Job: the main length of a boom that reaches out beside a robot arm and carries a spring balancer for hoses.

Let x run outward along the boom, with the axis of the rod at its far end as mid-height. A support lies under the bar from x = −290 to 17, with its face 20 mm below mid-height. The rod, 15 mm thick, begins at x = 520 and lies against the bar's side, with its axis 22.5 mm from the bar's middle. It needs at least 100 mm of contact.

The balancer and the rod pull down with 41 N at x = 720. The whole boom swings with the arm, so keep it light. Hoses slide over it. Users want to bolt on their own fittings crosswise, with 8 mm holes at x = 290 and 345. We need 200 a year.

The support and the rod leave a bar 30 mm wide and 40 high. A solid one would weigh over 9 kg/m; tube with a 2 mm wall weighs 2.

At the support's edge the load gives 41 × 0.703 = 29 N m, and the bar's own overhang adds about 4. With a section modulus of about 2,770 mm³ that is 12 MPa. The tube dips roughly 0.4 mm at the balancer, which doesn't matter for hoses. The taller side stands upright, where the load bends it.

It is standard rectangular tube in S235, sawn from x = −310 to 640. The outer end gives the rod 120 mm of contact, enough for a weld on each side of it.

The two 8 mm holes go through both side walls, 7 mm below mid-height. Both ends are ground off by 0.5 mm inside and out, because hoses slide over them.

The model, in build123d:

```python
"""Boom bar. x runs outward along it, and z points down from mid-height."""

import math
from dataclasses import dataclass, replace
from build123d import *

METRIC = {3: (0.5, 3.4, 5.5, 2.5), 4: (0.7, 4.5, 7, 3), 5: (0.8, 5.5, 8.5, 4), 6: (1, 6.6, 10, 5), 8: (1.25, 9, 13, 6), 10: (1.5, 11, 16, 8),
          16: (2, 17.5, 24, 14)}


def axis_at(origin, z, x=None):
    return Location(Plane(origin, x_dir=x, z_dir=z))


def outline(points, at=Plane.XY):
    """A face through corners (u, v). A third number rounds the corner, or chamfers it if negative."""
    spots, ends, edges = [Vector(p[0], p[1]) for p in points], [], []
    for k, (p, here) in enumerate(zip(points, spots)):
        size = p[2] if len(p) > 2 else 0
        a, b = (spots[k - 1] - here).normalized(), (spots[(k + 1) % len(spots)] - here).normalized()
        half = math.radians(a.get_angle(b)) / 2
        back = size / math.tan(half) if size > 0 else -size
        ends.append((here + a * back, here + (a + b).normalized() * (size / math.sin(half) - size) if size > 0 else None, here + b * back))
    for (start, crown, end), (onward, _, _) in zip(ends, ends[1:] + ends[:1]):
        if crown is not None:
            edges.append(Edge.make_three_point_arc(start, crown, end))
        elif (end - start).length > 1e-6:
            edges.append(Edge.make_line(start, end))
        if (onward - end).length > 1e-6:
            edges.append(Edge.make_line(end, onward))
    return at * Face(Wire(edges))


@dataclass(eq=False)
class Holes:
    """Like holes. Each place lies in the face that the tool enters, with z pointing out. kind: drill, sink (flat floor), ream or tap."""
    places: tuple
    d: float
    depth: float
    kind: str = "drill"
    through: bool = True
    fine: float = 0
    beyond: float = 0  # how far the drill goes on, if the hole is a passage
    cone: float = 0  # diameter of its countersink

    @property
    def pitch(self):
        return self.fine or METRIC[self.d][0]

    @property
    def drill(self):
        size = self.d - {"tap": self.pitch if self.kind == "tap" else 0, "ream": 0.2}.get(self.kind, 0)
        step = 0.25 if size > 13 and self.kind == "ream" else 0.05
        return round(round(size / step) * step, 2)

    @property
    def drilled(self):
        """Depth of the drill's full diameter."""
        return self.depth + (self.beyond or (0 if self.through else 2 * self.pitch if self.kind == "tap" else 1 if self.kind == "ream" else 0))

    def moved(self, place):
        return replace(self, places=tuple(place * p for p in self.places))

    def cutters(self):
        r, core = self.d / 2, self.drill / 2
        mouth = [(self.cone / 2 + 0.2, 0.2), (r, r - self.cone / 2)] if self.cone else [(r, 0.2)]
        half = [(0, 0.2), *mouth, (r, -self.depth - 0.2 * self.through)]
        if self.through or self.kind == "sink":
            half += [(0, half[-1][1])]
        else:
            half += [(core, -self.depth), (core, -self.drilled)] * (core < r) + [(0, -self.drilled - 0.6 * core)]
        tool = Solid.revolve(outline(half, Plane.XZ), 360, Axis.Z)
        return [tool.moved(p) for p in self.places]


def holes(at, spots, d, depth, kind="drill", through=True, fine=0, beyond=0):
    return Holes(tuple(at * Pos(*s) for s in spots), d, depth, kind, through, fine, beyond)


def drill(groups):
    for group in groups:
        add(group.cutters(), mode=Mode.SUBTRACT)


LEFT = axis_at((0, 0, 0), (0, 1, 0), (1, 0, 0))
EDGE_BREAK = 0.5
BOOM_BAR, BOOM_WALL, BOOM_X = (30, 40), 2, (-310, 640)
BOOM_HOLES = [holes(Pos(0, BOOM_BAR[0] / 2, 7) * LEFT, [(290, 0), (345, 0)], 8, BOOM_BAR[0])]  # for the user's fittings

with BuildPart() as bar:
    with BuildSketch(Plane.YZ.offset(BOOM_X[0])):
        RectangleRounded(*BOOM_BAR, 2 * BOOM_WALL)
        RectangleRounded(BOOM_BAR[0] - 2 * BOOM_WALL, BOOM_BAR[1] - 2 * BOOM_WALL, BOOM_WALL, mode=Mode.SUBTRACT)
    extrude(amount=BOOM_X[1] - BOOM_X[0])
    chamfer(bar.edges().filter_by(Plane.YZ), EDGE_BREAK)
    drill(BOOM_HOLES)

result = bar.part
```
